At the end of a robot arm, one block carries two air grippers at right angles, one facing forward and one sideways, and an air nozzle with an M8 foot 10 mm long on a third side. Its rear face sits on a rotating flange with a 36 mm spigot, 3 mm high, and four M6 threads 14 mm deep on a 76 mm circle, at 45° to the grippers' directions. Each gripper has a base of 80 x 56 mm, four M5 screws on 24 x 40 mm (24 along its length) that reach 9 mm in, and weighs about 3.6 kg with fingers and a steel blank. Keep the forward gripper's seat within 80 mm of the flange and the side one's within 50 mm of the axis, since the wrist feels every millimetre; coolant is everywhere. We build 1,000 a year.

Two seats exactly square to each other and to the flange are the heart of this piece, so I mill it from square 6061 bar, where all faces come from few set-ups. It stands coolant uncoated.

The side is 84 mm, just over the grippers' 80 mm. The length is 70 mm: the side gripper, 56 mm wide, sits with its middle 40 mm from the flange and stays 2 mm behind the front face. Both seats keep inside the given limits.

The four M6 screws go in from the front through 11 mm counterbores that leave 18 mm under their heads, so short screws do. The forward gripper then covers part of them, so the block is mounted first.

The 36 mm bore that centres on the spigot goes on to 45 mm depth, which saves about 0.1 kg and still leaves roughly 10 mm of metal behind the gripper threads. The block weighs about 1.1 kg.

The part in build123d (millimetres):

```python
"""Gripper block."""

import math
from typing import NamedTuple
from build123d import *

X, Y, Z = Vector(1, 0, 0), Vector(0, 1, 0), Vector(0, 0, 1)
PITCH = {3: 0.5, 4: 0.7, 5: 0.8, 6: 1, 8: 1.25, 10: 1.5, 12: 1.75, 16: 2}  # ISO 261
CLEAR = {3: 3.4, 4: 4.5, 5: 5.5, 6: 6.6, 8: 9, 10: 11, 12: 13.5, 16: 17.5}  # ISO 273
LEAD_IN = 0.5


def on(origin, normal, across=None):
    """A face to work on, with its normal pointing out of the metal."""
    return Plane(origin, x_dir=across or (Y if abs(normal.X) > 0.99 else X), z_dir=normal)


def radial(d, angle, z):
    """A face on a cylinder about z, with x along the cylinder."""
    return on((*polar(d / 2, angle), z), Vector(polar(1, angle)), Z)


def polar(radius, angle, centre=(0, 0)):
    return (centre[0] + radius * math.cos(math.radians(angle)), centre[1] + radius * math.sin(math.radians(angle)))


def ring(circle, count, start=0.0, centre=(0, 0)):
    return [polar(circle / 2, start + 360 * k / count, centre) for k in range(count)]


def grid(xs, ys):
    return [(x, y) for x in xs for y in ys]


class Holes(NamedTuple):
    """A pattern of holes. kind: "plain", "blind", "reamed", "tapped" (blind), "tapped through" or "notch" (countersunk); sunk: a counterbore's diameter and depth."""

    face: Plane
    points: list
    d: float
    depth: float
    kind: str = "plain"
    sunk: tuple = None
    fine: float = None

    @property
    def pitch(self):
        return self.fine or PITCH.get(self.d, 0)

    @property
    def drill(self):
        return round(self.d - self.pitch + 0.001, 1) if "tapped" in self.kind else self.d

    @property
    def drill_depth(self):
        return self.depth + 3 * self.pitch * (self.kind == "tapped")


class Seat(NamedTuple):
    """A stepped bore: (diameter, depth from the face) for each step, each with a lead-in."""

    face: Plane
    steps: list
    at: tuple = (0, 0)


NOTCH = 5
FEED_X = 240
TOOL_PILOT = 36
TOOL_CIRCLE = 76
GRIPPER_ADAPTER_TAPS = Holes(on((0, 0, FEED_X), Z), ring(TOOL_CIRCLE, 4), 6, 16, "tapped through")
FEED_LENGTH = 80
TOOL_GRIP = 18
FEED_HOLES = Holes(on((0, 0, FEED_LENGTH), Z), GRIPPER_ADAPTER_TAPS.points, CLEAR[6], FEED_LENGTH, sunk=(11, FEED_LENGTH - TOOL_GRIP))
FEED_TAPS = Holes(FEED_HOLES.face, ring(TOOL_CIRCLE, 4, 45), 6, 14)
BLOCK_LENGTH = 70
BLOCK_SIDE = 84
BLOCK_CORNER = 12
SIDE_GRIPPER_Z = 40
GRIPPER_FACES = [on((0, 0, BLOCK_LENGTH), Z, Y), on((BLOCK_SIDE / 2, 0, SIDE_GRIPPER_Z), X, Y)]
BLOCK_PILOT = Seat(on((0, 0, 0), -Z), [(TOOL_PILOT, 45)])
BLOCK_HOLES = Holes(on((0, 0, BLOCK_LENGTH), Z), FEED_TAPS.points, CLEAR[6], BLOCK_LENGTH, sunk=(11, BLOCK_LENGTH - TOOL_GRIP))
BLOCK_TAPS = [Holes(face, grid((-12, 12), (-20, 20)), 5, 12, "tapped") for face in GRIPPER_FACES]
NOZZLE_TAP = Holes(radial(BLOCK_SIDE, 270, SIDE_GRIPPER_Z), [(0, 0)], 8, 12, "tapped")


def polygon(points, plane=Plane.XY):
    return Face(Wire.make_polygon([plane.from_local_coords(p) for p in points]))


def turn(profile, plane=Plane.XY, mode=Mode.ADD):
    """Revolves (radius, height) points about the plane's normal."""
    revolve(polygon([(r, 0, h) for r, h in profile], plane), Axis(plane.origin, plane.z_dir), mode=mode)


def spots(holes, rise=0.0):
    return [holes.face.location * Pos(*point, rise) for point in holes.points]


def hole_shape(holes):
    profile = [(0, 0), (holes.sunk[0] / 2, 0), (holes.sunk[0] / 2, -holes.sunk[1]), (holes.d / 2, -holes.sunk[1])] if holes.sunk else [(0, 0), (holes.d / 2, 0)]
    if holes.kind == "notch":
        profile = [(0, LEAD_IN), (NOTCH / 2 + LEAD_IN, LEAD_IN), (holes.d / 2, (holes.d - NOTCH) / 2)]
    profile.append((holes.d / 2, -holes.depth))
    if holes.kind == "tapped":
        profile += [(holes.drill / 2, -holes.depth), (holes.drill / 2, -holes.drill_depth)]
    if holes.kind == "reamed":
        profile += [(holes.d / 2 - 0.04, -holes.depth), (holes.d / 2 - 0.04, -holes.depth - 1)]
    return Solid.revolve(polygon([(r, 0, h) for r, h in [*profile, (0, profile[-1][1])]]), 360, Axis.Z)


def drill(*patterns):
    add([hole_shape(holes).moved(at) for holes in patterns for at in spots(holes)], mode=Mode.SUBTRACT)


def bore(*seats):
    for seat in seats:
        profile, top = [(0, 0)], 0
        for d, depth in seat.steps:
            profile += [(d / 2 + LEAD_IN, -top), (d / 2, -top - LEAD_IN), (d / 2, -depth)]
            top = depth
        turn([*profile, (0, -top)], Plane(seat.face.location * Pos(*seat.at)), Mode.SUBTRACT)


with BuildPart() as carrier:
    with BuildSketch():
        RectangleRounded(BLOCK_SIDE, BLOCK_SIDE, BLOCK_CORNER)
    extrude(amount=BLOCK_LENGTH)
    bore(BLOCK_PILOT)
    drill(BLOCK_HOLES, *BLOCK_TAPS, NOZZLE_TAP)

result = carrier.part
```
